A cup dispenser drops a cup into an open recess, where a robot gripper fetches it from the front. Please design the recess's walls and the dispenser's front face beside it.

Origin: on the counter, middle of the front; y runs back. The housing's side sheets have their outer faces at x ±162 and start at y 1.5; your part joins them. A shelf lies on top at z 313. The landing grid is at z 92, 240 mm wide, and reaches back to y 168.

Cups land at y 80 and are 108 mm high. The open gripper is 117 mm wide. A photo sensor behind the rear wall looks at the middle of the landed cup. It needs sight through an 8 mm hole and has two M3 threads, 11 mm to either side. Splashes and daily wiping; 300 a year.

One sheet can make the front face, both side walls and the rear wall. Four bends form a hat section: 42 mm flanges at the front, then a recess 240 mm wide and 170 mm deep. The flanges end flush with the side sheets and cover their front edges, so the welds lie at the corners.

The grid sets the width. It also leaves the open gripper (240 - 117) / 2 = 61.5 mm on each side. The rear wall stands 2 mm behind the grid.

The height is 313 mm, so the shelf rests on the top edge all along the recess. The sensor's 8 mm hole is at z 92 + 54 = 146, with a 3.4 mm hole 11 mm to either side.

DC01 of 1.5 mm folds and welds easily. Powder coat, put on after welding, protects it from splashes. Laser cutting and folding need no special tool.

The model, in CadQuery:

```python
"""Cup unit bay."""

import cadquery as cq

SKIN = 1.5
EYE_SCREWS = [(-11, 0), (11, 0)]
CUP_H = 108
CUP_UNIT = {"half": 162, "bay": (120, 170), "deck": 313}
CLEAR = {2: 2.4, 2.5: 2.9, 3: 3.4, 4: 4.5, 5: 5.5, 6: 6.6, 8: 9}
TRAY_Z = 92
BAY_EYE = cq.Plane(origin=(0, CUP_UNIT["bay"][1], TRAY_Z + CUP_H / 2), xDir=(1, 0, 0), normal=(0, -1, 0))  # sees that a cup has landed

half, deep = CUP_UNIT["bay"]
inside, outside = SKIN, 2 * SKIN  # bend radii

# One half of the folded sheet, then its mirror image
bay = (
    cq.Workplane("XY")
    .moveTo(0, deep)
    .lineTo(half - inside, deep)
    .tangentArcPoint((half, deep - inside), relative=False)
    .lineTo(half, outside)
    .tangentArcPoint((half + outside, 0), relative=False)
    .lineTo(CUP_UNIT["half"], 0)
    .lineTo(CUP_UNIT["half"], SKIN)
    .lineTo(half + outside, SKIN)
    .tangentArcPoint((half + SKIN, outside), relative=False)
    .lineTo(half + SKIN, deep + SKIN - outside)
    .tangentArcPoint((half + SKIN - outside, deep + SKIN), relative=False)
    .lineTo(0, deep + SKIN)
    .close()
    .extrude(CUP_UNIT["deck"])
    .mirror("YZ", union=True)
)

# Where a photo sensor looks through a sheet
eye_holes = (
    cq.Workplane(BAY_EYE)
    .circle(8 / 2)
    .pushPoints(EYE_SCREWS)
    .circle(CLEAR[3] / 2)
    .extrude(-SKIN)
)

result = bay.cut(eye_holes)
```
